At the fan end of a closed pump motor, this part carries the rear bearing and the fan's cover. Take the frame's rear face as zero, outwards positive. The frame offers a 175 register and four M8 threads at 45° on a 97 radius; the bolts are 35 long and reach 14 in. The bearing, 52 x 15, lies from 8 to 23 and must be free to slide as the shaft warms, pushed inwards by a wave spring 2.5 high when fitted. It takes about 230 N sideways. A 24 shaft goes on to a fan whose disc starts at 47. The sheet cover, 211.6 inside, begins at 3.5 and is held by four M5 screws at 14.5, each 7° from a bolt toward the vertical; the fan's air must pass inside it to the frame. Dusty, damp air; 1,500 a year.

Bearing and register must share an axis, so the 174.98 spigot and the 52.02 bearing seat are turned in one chucking. The material is grey iron, sand cast over a core.

The seat runs in to 25.5. That holds the bearing and the compressed spring, and its 0.02 of play lets the outer ring slide.

Air decides the outside. The body is a dome of 87.5 radius, which leaves about 18 inside the cover, and 13 over the low rim next to the frame. Only four lugs cross that gap, and each does two jobs: the M8 bolt goes through it lengthwise, and the cover's M5 screw enters from outside. At 7° apart the two holes keep 97 x sin 7° - 4.5 - 2.5 = 4.8 of iron between them.

The lugs are turned to a 105.5 radius, 0.3 under the cover, and to 21 long, which seats the bolt heads with 14 of thread left for the frame. The shaft hole is 24.5, close round the shaft.

CAD program (FreeCAD, mm):

```python
"""Rear shield."""

from math import cos, radians, sin, tan

import FreeCAD as App
import Part
from FreeCAD import Vector

INCH = 25.4
EDGE = 0.5
STOCK = 2.5
SCREW_D = 3 / 8 * INCH
SCREW_PITCH = INCH / 16
THREADS = {4: (0.7, 3.3), 5: (0.8, 4.2), 8: (1.25, 6.8), 10: (1.5, 8.5), SCREW_D: (SCREW_PITCH, 8)}  # pitch, tap drill
CLEARANCE = {4: 4.5, 5: 5.5, 8: 9, SCREW_D: 10.5}
TAP_RUNOUT = 3  # pitches drilled beyond a blind thread
FRAME_FRONT = -65
FRAME_L = 178
FRAME_BACK = FRAME_FRONT - FRAME_L
BOLT_CIRCLE_R = 97
BOLT_D = 8
REAR_BOLT_L = 35
BOLT_IN = 14
CORE_D = 175
REAR_BEARING = (25, 52, 15)  # 6205
BEARING_PLAY = 0.02
REAR_SEAT_R = (REAR_BEARING[1] + BEARING_PLAY) / 2
REAR_BEARING_AT = -251
WAVE_H = 2.5
SHIELD_R = 92.5
SHIELD_SPIGOT_L = 6
SHIELD_IN_R = 80.5
SHAFT_HOLE_REAR = 24.5
SHIELD_PLAY = 0.02  # H7/j6 in the frame: with the bearings' play the rotor is 4% of its air gap off centre
REAR_LUG_L, REAR_LUG_W, REAR_DOME_R, REAR_HUB_R, REAR_END = REAR_BOLT_L - BOLT_IN, 38, 87.5, 33, 34
REAR_HUB_AT, REAR_SEAT_FLOOR = FRAME_BACK - REAR_BEARING_AT - 1, FRAME_BACK - REAR_BEARING_AT + REAR_BEARING[2] + WAVE_H
COVER_AT = -246.5
COVER_RIM_R = 107
COVER_T = 1.2
COVER_SCREW, COVER_SCREW_AT, COVER_SCREW_ANGLES = (5, 10), 11, (52, 128, 232, 308)
COVER_TAP_L = 11
COVER_PLAY = 0.3
REAR_LUG_R = COVER_RIM_R - COVER_T - COVER_PLAY


def polar(radius, angle):
    return radius * cos(radians(angle)), radius * sin(radians(angle))


def radial(angle, radius, at=0):
    """A place that faces away from the shaft."""
    return Vector(*polar(radius, angle), at), Vector(*polar(1, angle), 0)


LUG_HOLES = [radial(angle, REAR_LUG_R, FRAME_BACK - COVER_AT + COVER_SCREW_AT) for angle in COVER_SCREW_ANGLES]


def outline(*corners):
    """A closed outline in XY; a third number rounds that corner."""
    points = [Vector(corner[0], corner[1], 0) for corner in corners]
    bends = []
    for i, corner in enumerate(corners):
        point = points[i]
        if len(corner) == 3:
            radius = corner[2]
            before = (points[i - 1] - point).normalize()
            after = (points[(i + 1) % len(points)] - point).normalize()
            half = before.getAngle(after) / 2
            setback = radius / tan(half)
            middle = point + (before + after).normalize() * (radius / sin(half) - radius)
            bends.append((point + before * setback, middle, point + after * setback))
        else:
            bends.append((point, None, point))
    edges = []
    for i, (start, middle, end) in enumerate(bends):
        edges.append(Part.LineSegment(bends[i - 1][2], start).toShape())
        if middle is not None:
            edges.append(Part.Arc(start, middle, end).toShape())
    return Part.Wire(edges)


def turned(*corners):
    """A solid of revolution about Z from its half section (r, z)."""
    section = outline(*corners)
    section.rotate(Vector(0, 0, 0), Vector(1, 0, 0), 90)
    return Part.Face(section).revolve(Vector(0, 0, 0), Vector(0, 0, 1), 360)


def tapped_hole(place, d, depth):
    pitch, drill = THREADS[d]
    origin, normal = place
    start = origin + normal * STOCK  # clear of the round lug
    tap_drill = Part.makeCylinder(drill / 2, STOCK + depth + TAP_RUNOUT * pitch, start, normal * -1)
    return tap_drill.fuse(Part.makeCylinder(d / 2, STOCK + depth, start, normal * -1))


def lug_section(inset, at):
    x, y, radius = 27 / 2 - inset, REAR_LUG_W / 2 - inset, 3 - inset
    section = outline((-x, -y, radius), (x, -y, radius), (x, y, radius), (-x, y, radius))
    section.translate(Vector(REAR_LUG_R + 3 - 27 / 2, 0, at))
    return section


def rear_shield_body():
    """Solid at its hub; the origin lies on the frame's end, and Z points away from it."""
    spigot, hub = (CORE_D - SHIELD_PLAY) / 2, REAR_HUB_R
    body = turned((0, REAR_END), (hub, REAR_END, 4), (hub + 2, 26, 4), (REAR_DOME_R - 1.5, 26, 8), (REAR_DOME_R, 7, 3), (SHIELD_R, 7, 2),
                  (SHIELD_R + 0.5, 0), (spigot, 0), (spigot, EDGE - SHIELD_SPIGOT_L), (spigot - EDGE, -SHIELD_SPIGOT_L),
                  (SHIELD_IN_R, -SHIELD_SPIGOT_L), (SHIELD_IN_R - 1.5, 19, 5), (hub + 1, 19, 4), (hub, REAR_HUB_AT), (0, REAR_HUB_AT))
    lug_h = REAR_LUG_L + STOCK
    lug = Part.makeLoft([lug_section(0, 0), lug_section(lug_h * tan(radians(1.5)), lug_h)], True, True)
    for angle in (45, 135, 225, 315):  # lugs
        turned_lug = lug.copy()
        turned_lug.rotate(Vector(0, 0, 0), Vector(0, 0, 1), angle)
        body = body.fuse(turned_lug)
    return body.removeSplitter()


shield = rear_shield_body()
shield = shield.cut(Part.makeCylinder(SHAFT_HOLE_REAR / 2, 2 * REAR_END))
shield = shield.cut(Part.makeCylinder(REAR_SEAT_R, REAR_SEAT_FLOOR))
shield = shield.common(turned((0, -REAR_END), (REAR_LUG_R, -REAR_END), (REAR_LUG_R, REAR_LUG_L), (REAR_DOME_R, REAR_LUG_L),
                              (REAR_DOME_R, REAR_END), (0, REAR_END)))  # the lugs are turned to seat the fan cover and the bolts
for angle in (45, 135, 225, 315):
    shield = shield.cut(Part.makeCylinder(CLEARANCE[BOLT_D] / 2, 2 * REAR_END, Vector(*polar(BOLT_CIRCLE_R, angle), -REAR_END)))
for place in LUG_HOLES:
    shield = shield.cut(tapped_hole(place, COVER_SCREW[0], COVER_TAP_L))

result = shield.removeSplitter()
Part.show(result)
```
